- Cuts grass under a robotic mower. Three hang from a disc that turns at 4,200 rpm.
- Pivot: a screw shoulder 6 mm across and 1.2 mm long, 72.6 mm from the spindle.
- The tips must sweep a circle of 200 mm.
- Must swing back freely when it hits a stone, and stay clear of the hub, 18 mm in radius.
- The disc may run in either direction.
- Low cutting power: the motor gives 70 W.
- Always damp, often in contact with soil. The owner changes blades, so they must be cheap.
- 60,000 a year, and spares.

Low power and low price both ask for a thin blade, stamped from strip. The steel is 420 stainless: it resists damp and can be hardened, here to 53 HRC, before grinding.

The blade is 35 x 18 x 0.6 mm with its eye 8 mm from one end, so 27 mm reach outward. The outer corners then lie at √((72.6 + 27)² + 9²) = 100 mm, which gives the 200 mm circle. Folded inward, the tip stays about 45 mm from the spindle, well clear of the hub.

Both long sides are ground at 20°, so the blade cuts whichever way the disc turns, and wear is shared.

It weighs about 2.6 g, so at 4,200 rpm it pulls on its pivot with 0.0026 x 440² x 0.083 = 42 N. Across the eye that is under 7 N/mm². The 6.2 mm eye and 0.6 mm of play along the shoulder let it swing freely even when dirty.

The part in FreeCAD (millimetres):

```python
"""Blade. The common 35 x 18 razor blade, sharp on both sides; it swings on its eye."""

import math
import FreeCAD as App
import Part
from FreeCAD import Vector


def slope(degrees):
    return math.tan(math.radians(degrees))


BLADE_L, BLADE_W, BLADE_T, BLADE_EYE, BLADE_BEVEL, BLADE_LAND = 35, 18, 0.6, 8, 20, 0.05

run = (BLADE_T - BLADE_LAND) / slope(BLADE_BEVEL)
points = [(-BLADE_W / 2, 0), (BLADE_W / 2, 0), (BLADE_W / 2, BLADE_LAND), (BLADE_W / 2 - run, BLADE_T), (run - BLADE_W / 2, BLADE_T), (-BLADE_W / 2, BLADE_LAND)]
profile = Part.makePolygon([Vector(-BLADE_EYE, y, z) for y, z in points + points[:1]])
blade = Part.Face(profile).extrude(Vector(BLADE_L, 0, 0))
result = blade.cut(Part.makeCylinder(6.2 / 2, BLADE_T))

Part.show(result)
```
